- The innermost ring of a wire finger guard on a fan's outlet. It also ties the guard's arms together near the middle.
- Datum: the fan's axis and outlet face; heights run outward.
- Arms: four pairs of 2.3 mm wires along two diameters at right angles. Each wire runs 4.3 mm to the side of its diameter, underside at height 5.5. The ring is welded under all eight.
- Next ring: 1.8 mm wire, mean radius 26.9 mm, at the same level.
- A 12 mm test finger, pushed with 10 N, must pass neither inside nor outside this ring.
- Below it, screw heads turn 3.8 mm under the outlet face.
- 20,000 a year, in cabinet air.

Two openings settle the radius: the one to the next ring, and the four corners between the arms in the middle. At 18.5 mm mean radius in 1.8 mm wire, the first is 6.6 mm wide. In each corner a straight pin of 8.2 mm just fits. Both stop the finger. At a radius of about 23 mm the corners would let 12 mm through.

The ring is rolled from low-carbon steel wire and butt welded into a closed circle, so no end sticks out. It touches all eight arm wires from below and is resistance welded at each crossing, which makes the arms share a push at the middle. Its underside stays 7.5 mm above the turning screw heads. Plating follows once the whole guard is welded.

The model, in OpenSCAD:

```openscad
// Guard ring 1, drawn about its own middle plane, which lies 4.6 mm above the fan's outlet face.

$fn = 96;

ring_first = 18.5;
ring_step = 8.4;
ring_wire = 1.8;
k = 0;

rotate_extrude($fn = 180)
    translate([ring_first + k * ring_step, 0])
        circle(d = ring_wire);
```
